- Ties together the two side plates of a rear lift's upright post and closes the post toward the tool.
- Datum: the lower pin, on which the lifting arm turns. x rearward, z up.
- Side plates: inner faces 80 apart. Their rear edge runs through (-33, 558), (55, 410), (65, 290), (37, 265) and (47, -15).
- The top link's pin is at (-55, 525).
- The tool bar, a 50 mm square tube, is welded to both plates at (75, -70).
- The arm's end swings between the plates. Keep 45 mm clear round the lower pin.
- The post carries a 250 kg tool, and side pushes of 2 kN at a hoe's share twist it.
- Soil thrown up by the tool, and rain.
- Yearly need: 80.

Two separate plates bend sideways easily; joined along their rear edge they work as a channel, which is far stiffer that way. Against twist an open channel is hardly better than the two plates. But the push at the share goes from the tool bar into the lower pin, below the strip, and there the bar's closed tube ties the plates. One folded strip joins them with two long welds and no joints of its own.

It is 3 mm S355, laser-cut 80 wide to fit between the plates, with three bends of 3 mm inside radius. Its four flats follow the plates' rear edge a few millimetres inside it, which leaves a ledge for the fillet weld. The shortest flat, between the two lower bends, is about 34 mm.

The strip starts at z 508, near the upper pin, and ends at z 70. Its lower end is then almost 80 mm from the lower pin, so the arm's end swings freely and soil can fall out.

CAD program (build123d, mm):

```python
"""Post back. The lower pin lies at x 1085, z 660; y runs across from the middle between the side plates."""

from math import hypot, radians, tan
from build123d import *

LID_T = 3
TOWER_GAP = 80


def grown(points, by):
    """The polygon with its edges moved outward; by is one amount, or one for each edge."""
    count = len(points)
    by = by if isinstance(by, list) else [by] * count
    edges = [(points[k], points[(k + 1) % count]) for k in range(count)]
    turn = 1 if sum(a[0] * b[1] - b[0] * a[1] for a, b in edges) > 0 else -1
    lines = []
    for (a, b), amount in zip(edges, by):
        length = hypot(b[0] - a[0], b[1] - a[1])
        nx, ny = turn * (b[1] - a[1]) / length, turn * (a[0] - b[0]) / length
        lines.append((nx, ny, nx * a[0] + ny * a[1] + amount))
    return [((p[2] * q[1] - q[2] * p[1]) / (p[0] * q[1] - q[0] * p[1]), (p[0] * q[2] - q[0] * p[2]) / (p[0] * q[1] - q[0] * p[1]))
            for p, q in zip(lines[-1:] + lines, lines)]


def folded(facets, t, r, inward, welded_to=()):
    """One sheet of thickness t, folded with inside radius r through the given flat faces.

    Its metal lies toward inward from the first face. A face is folded from the first earlier one with
    which it shares an edge. Along the faces of other pieces that it is welded to, the inner edges meet."""
    def sides(face):
        return list(zip(face, face[1:] + face[:1]))

    def normal(face):
        return sum((Vector(a).cross(Vector(b)) for a, b in sides(face)), Vector()).normalized()

    faces, bends = [facets[0] if normal(facets[0]).dot(Vector(inward)) < 0 else facets[0][::-1]], []
    for k, face in enumerate(facets[1:], 1):
        parent, (a, b) = next((i, side) for i, done in enumerate(faces) for side in sides(done) if set(side) <= set(face))
        faces.append(face if (b, a) in sides(face) else face[::-1])
        bends.append((parent, k, a, b))
    own = [side for face in faces for side in sides(face)]
    others = [face[::-1] if any(side in own for side in sides(face)) else face for face in welded_to]
    normals, setback, turns = [normal(face) for face in faces + others], {}, {}
    for i, face in enumerate(faces):
        for a, b in sides(face):
            for j, other in enumerate(faces + others):
                if (b, a) in sides(other):
                    turns[a, b] = turn = normals[i].get_angle(normals[j]) * (1 if normals[i].cross(normals[j]).dot(Vector(b) - Vector(a)) > 0 else -1)
                    is_bend = any({i, j} == {p, c} for p, c, *_ in bends)
                    setback[a, b] = (r * is_bend + t * (turn > 0)) * tan(radians(abs(turn)) / 2) + 0.05 * (not is_bend)
    solids, trimmed = [], {}
    for face, n in zip(faces, normals):
        plane = Plane(face[0], z_dir=n)
        flat = grown([tuple(plane.to_local_coords(Vector(p)))[:2] for p in face], [-setback.get(side, 0) for side in sides(face)])
        corners = [plane.from_local_coords(p) for p in flat]
        trimmed.update(zip(sides(face), sides(corners)))
        solids.append(Solid.extrude(Face(Wire.make_polygon(corners)), n * -t))
    for parent, child, a, b in bends:
        along, n, turn, start = (Vector(b) - Vector(a)).normalized(), normals[parent], turns[a, b], trimmed[a, b][0]
        mine, theirs = ([(p - start).dot(along) for p in trimmed[side]] for side in ((a, b), (b, a)))
        relief = [t * any(end in other[2:] and other[1] != child for other in bends) for end in (a, b)]
        p, q = start + along * (max(mine[0], theirs[1]) + relief[0]), start + along * (min(mine[1], theirs[0]) - relief[1])
        axis = Axis(p - n * (r + t), along) if turn > 0 else Axis(p + n * r, -along)
        solids.append(Solid.revolve(Face(Wire.make_polygon([p, q, q - n * t, p - n * t])), abs(turn), axis))
    return solids[0].fuse(*solids[1:], tol=1e-4).clean().solid()


def strip(profile, span, place):
    """The faces of a sheet that follows a profile over a span; place(u, v, w) gives the point."""
    return [[place(*a, span[0]), place(*b, span[0]), place(*b, span[1]), place(*a, span[1])] for a, b in zip(profile, profile[1:])]


def along_y(x, z, y):
    return (x, y, z)


with BuildPart() as back:
    add(folded(strip([(1078, 1168), (1137, 1069), (1146, 952), (1118, 926), (1125, 730)], (-TOWER_GAP / 2, TOWER_GAP / 2), along_y), LID_T, LID_T, (-1, 0, 0)))

result = back.part
```
